The drone's gimbal hangs from this piece, which hangs from rubber balls. Datum: the yaw axis; y rearward.

- Four corners at (±67.5, ±53). Each has three balls with 7 mm necks, grooved for 1.5 mm sheet, on a 27 mm circle, one pointing to the centre line. A 6 mm fixed post stands in each middle and needs 2 mm free all round. Its 14 mm head, 2.5 mm below the plate, must catch the gimbal if the balls tear.
- Below: the yaw motor's 72 mm housing; four M2.5 screws on a 30 mm circle at 45°; an M3 screw for a stop at (0, -25).
- Wires: an 8.9 mm bush on the axis, and the motor's lead with its small plug at (28, 0).
- Above: an electronics box, 45 x 44 mm, centred at (0, 48), with M2.5 screws at (±27, 56).

The hanging mass is 1.5 kg; landings reach 3 g. Rain. 120 a year.

All the neighbours meet at one flat level and the balls want 1.5 mm sheet, so this is a flat laser-cut plate, 1.52 mm thick, in 7075-T6.

The outline follows the loads. A 76 mm disc backs the motor housing, and two crossed strips, 26 mm wide, run out to the corners. A landing puts 1.5 x 9.81 x 3 / 4 = 11 N on each corner, 48 mm beyond the disc: 11 x 48 / 10 mm³ = 53 MPa. A 110 x 52 mm panel behind the axis carries the box.

Each corner is a disc of 20.5 mm radius, which leaves 3.5 mm of metal outside the balls' 7 mm holes. The post's hole is 10 mm, for 2 mm of play all round, and the 14 mm head still overlaps its rim by 2 mm.

The centre hole is 9.1 mm, so the cable bush can be glued in. The lead's hole is 10 mm, to pass the plug. Edges are tumbled, because rubber is pulled through them. The plate is then anodised black, because bare 7075 pits in the rain.

CAD program (build123d, mm):

```python
"""Carrier plate."""

import math
from build123d import *

def polar(radius, degrees):
    return radius * math.cos(math.radians(degrees)), radius * math.sin(math.radians(degrees))


def circle_of(diameter, count=4, start=45):
    return [polar(diameter / 2, start + 360 * k / count) for k in range(count)]


def corners(x, y):
    return [(x, y), (-x, y), (-x, -y), (x, -y)]


CLEAR = {2.5: 2.9, 3: 3.4, 4: 4.5}
PLATE_T = 1.52
POSTS = corners(67.5, 85)
DAMPER_HOLE = 7
DAMPER_EAR = 20.5
DAMPER_EARS = corners(POSTS[0][0], 53)  # gimbal fixings 106 mm apart
DAMPERS = [(x + math.copysign(1, x) * u, y + v) for x, y in DAMPER_EARS for u, v in circle_of(27, 3, 60)]
CATCH_HOLE = 10
BOX, BOX_Y, BOX_SCREWS = (45, 44, 19), 48, [(-27, 8), (27, 8)]
GIMBAL_BORE = 9
STATOR_SCREWS = circle_of(30)
YAW_CUP_D = 72
YAW_PORT = (28, 0)
LIMIT_R = 25
YAW_STOP = (0, -LIMIT_R)

with BuildPart() as piece:
    with BuildSketch():
        Circle(YAW_CUP_D / 2 + 2)
        for ear in DAMPER_EARS[:2]:
            SlotCenterPoint((0, 0), ear, 26)
        with Locations((0, BOX_Y - 4)):
            RectangleRounded(110, BOX[1] + 8, 4)
        with Locations(*DAMPER_EARS):
            Circle(DAMPER_EAR)
            Circle(CATCH_HOLE / 2, mode=Mode.SUBTRACT)
        with Locations(*DAMPERS):
            Circle(DAMPER_HOLE / 2, mode=Mode.SUBTRACT)
        with Locations(*STATOR_SCREWS, *[(x, BOX_Y + y) for x, y in BOX_SCREWS]):
            Circle(CLEAR[2.5] / 2, mode=Mode.SUBTRACT)
        with Locations(YAW_STOP):
            Circle(CLEAR[3] / 2, mode=Mode.SUBTRACT)
        with Locations(YAW_PORT):
            Circle(5, mode=Mode.SUBTRACT)
        Circle(GIMBAL_BORE / 2 + 0.05, mode=Mode.SUBTRACT)
    extrude(amount=PLATE_T)

result = piece.part
```
